A stair climber's rubber belt turns round a drive pulley at the raised rear end of its track. Hands and straps must be kept out from above and from the outer side.

Sizes are from the pulley's axis; "rear" is away from the track.
- Cleat tips run at a radius of 60 mm.
- The track housing is 64.5 mm wide over its two side plates. The outer plate is cut away round the pulley.
- A screw head on the shaft's end reaches 31.7 mm outwards from the housing's middle.
- The outer plate has M5 threads 34 mm forward and 79 mm down, and 68 mm forward and 57 mm down.
- A turning boss, 32 mm in diameter, lies outside the housing 105 mm forward and 70 mm up. Stay clear of it.
- On the boss's axis a tube, 30 mm in diameter, crosses the housing.
- The inner plate ends 46 mm from the pulley's axis above and at the rear. From 75 mm forward it rises to that tube.
- The belt must leave freely at the rear and below.
- The cover comes off for belt changes. Rain, grit and knocks from steps.
- 300 a year.

The guard has to close the top and the outer side but leave the belt's way out open. I make it as one laser-cut and bent piece of 1.5 mm 5052, which bends well and doesn't rust where the paint is knocked off.

The channel is 64.9 mm wide inside, so it slips over the housing with 0.2 mm a side and clears the shaft's screw head by 0.8 mm. Its top is 115 mm long and passes 5.6 mm above the cleats. At the rear a 40 mm lip bends down by 37 degrees and stays 10 to 14 mm from them.

The outer cheek is deep: it hides the pulley and runs down to both M5 threads, where it has 5.5 mm holes. The inner side needs only a 20 mm skirt, since the inner plate closes it below that. Only under the lip does the inner side stay open, by 24 mm or more. With every screw on the outside, the cover comes off without reaching between the tracks: it is drawn back 10 mm and then lifted, so that the cheek's front corner passes the boss.

The top and the outer cheek start 86 mm forward of the axis, which leaves 4 mm to the cross tube and 3 mm to the boss. From there the cheek's front edge runs straight down to the sloping one. A top that started 55 mm forward would let hands and straps in from above: it would leave a 35 mm hole up to the tube, with its front edge 26 mm from the cleats. The skirt starts 72 mm forward of the axis. If it too started at 55 mm, a hole 20 mm long and up to 16 mm high would stay open between the top and the inner plate. Ahead of the skirt the top ends 4 mm short of the skirt's bend line, and so passes the inner plate with 2.8 mm to spare.

CAD program (CadQuery, mm):

```python
"""Right nose cover, for the track's raised rear end.

x counts outwards from the housing's middle, y rearwards from the track's front axle, z upwards from the lower cleat tips.
The pulley's axis lies at y = 790.1, z = 234.9.
"""

import math
import cadquery as cq


def sin(angle):
    return math.sin(math.radians(angle))


def cos(angle):
    return math.cos(math.radians(angle))


def polar(centre, radius, angle):
    return centre[0] + radius * cos(angle), centre[1] + radius * sin(angle)


def bearing_to(a, b):
    return math.degrees(math.atan2(b[1] - a[1], b[0] - a[0]))


COVER_T = 1.5
CLEAR = {3: 3.4, 4: 4.5, 5: 5.5, 6: 6.6, 8: 8.5, 10: 10.5, 12: 12.5}  # clearance holes
TRACK_X = 134
TRACK_GAP = 60
PLATE_R = 46
PLATE_T, OUTER_T = 2.5, 2  # thickness of the housing's inner and outer side plates
X_IN, X_OUT = TRACK_X - TRACK_GAP / 2 - PLATE_T, TRACK_X + TRACK_GAP / 2 + OUTER_T
AXLE_Z, RUN, NOSE, NOSE_ANGLE = 60, 685, 204, 59  # height of the lower axles, distance between them, and from the rear one the distance and slope up to the pulley's axis
BEND_AXLE = (RUN, AXLE_Z)
DRIVE_AXLE = polar(BEND_AXLE, NOSE, NOSE_ANGLE)
COVER_PLAY = 0.2
NOSE_TOP, NOSE_FROM, NOSE_TO, NOSE_LIP = 302, RUN + 19, RUN + 134, 37
SKIRT_FROM, SKIRT_NOTCH = RUN + 33, 4  # ahead of the skirt the top is narrower by the notch, to pass the inner plate
NOSE_SCREWS = [(RUN + 71, 156), (RUN + 37, 178)]


def heading(a, b):
    """Direction of the straight run from circle a (u, v, r) to circle b, anticlockwise."""
    return bearing_to(a, b) + math.degrees(math.asin((a[2] - b[2]) / math.dist(a[:2], b[:2])))


def side_bend(s, start, end):
    """The bend between the top and the side at s * half."""
    return (
        cq.Workplane("YZ", origin=(s * half, 0, root))
        .moveTo((start + end) / 2, 1.5 * COVER_T)
        .rect(end - start, COVER_T)
        .revolve(90, (0, 0), (s, 0))
    )


COVER_HALF = (X_OUT - X_IN) / 2 + COVER_PLAY

half = COVER_HALF - COVER_T
root, end = NOSE_TOP - 2 * COVER_T, NOSE_TO - 2
heel = polar(polar(BEND_AXLE, 120, NOSE_ANGLE), PLATE_R, NOSE_ANGLE - 90)
knee = (*polar(DRIVE_AXLE, PLATE_R - 10, NOSE_ANGLE - 90), 10)
tip = (RUN + 161, 270, 3)
notch = (end + 4, root - 6)

# top
top = (
    cq.Workplane("XY", origin=(0, 0, NOSE_TOP - COVER_T))
    .moveTo(-half + SKIRT_NOTCH, NOSE_FROM)
    .lineTo(half, NOSE_FROM)
    .lineTo(half, NOSE_TO)
    .lineTo(-half, NOSE_TO)
    .lineTo(-half, SKIRT_FROM)
    .lineTo(-half + SKIRT_NOTCH, SKIRT_FROM)
    .close()
    .extrude(COVER_T)
)

# cheek, with the screw holes
h_in = heading((*heel, 0), knee)
h_mid = heading(knee, tip)
h_out = heading(tip, (*notch, 0))
cheek = (
    cq.Workplane("YZ", origin=(COVER_HALF, 0, 0))
    .moveTo(NOSE_FROM, root)
    .lineTo(NOSE_FROM, 205)
    .lineTo(RUN + 9, 172)
    .lineTo(RUN + 59, 140)
    .lineTo(*heel)
    .lineTo(*polar(knee, knee[2], h_in - 90))
    .threePointArc(polar(knee, knee[2], (h_in + h_mid) / 2 - 90), polar(knee, knee[2], h_mid - 90))
    .lineTo(*polar(tip, tip[2], h_mid - 90))
    .threePointArc(polar(tip, tip[2], (h_mid + h_out) / 2 - 90), polar(tip, tip[2], h_out - 90))
    .lineTo(*notch)
    .lineTo(end, root - 6)
    .lineTo(end, root)
    .close()
    .pushPoints(NOSE_SCREWS)
    .circle(CLEAR[5] / 2)
    .extrude(COVER_T)
)

# skirt
skirt = cq.Workplane("XY", origin=(-COVER_HALF - COVER_T, SKIRT_FROM, root - 20)).box(
    COVER_T, end - SKIRT_FROM, 20, centered=False
)

# lip
lip_bend = (
    cq.Workplane("XZ", origin=(0, NOSE_TO, root))
    .moveTo(0, 1.5 * COVER_T)
    .rect(2 * half, COVER_T)
    .revolve(NOSE_LIP, (0, 0), (-1, 0))
)
lip_plane = cq.Plane(
    origin=(-half, NOSE_TO + COVER_T * sin(NOSE_LIP), root + COVER_T * cos(NOSE_LIP)),
    xDir=(1, 0, 0),
    normal=(0, sin(NOSE_LIP), cos(NOSE_LIP)),
)
lip = cq.Workplane(lip_plane).rect(2 * half, 40, centered=False).extrude(COVER_T)

result = (
    top.union(side_bend(1, NOSE_FROM, end))
    .union(cheek)
    .union(side_bend(-1, SKIRT_FROM, end))
    .union(skirt)
    .union(lip_bend)
    .union(lip)
)
```
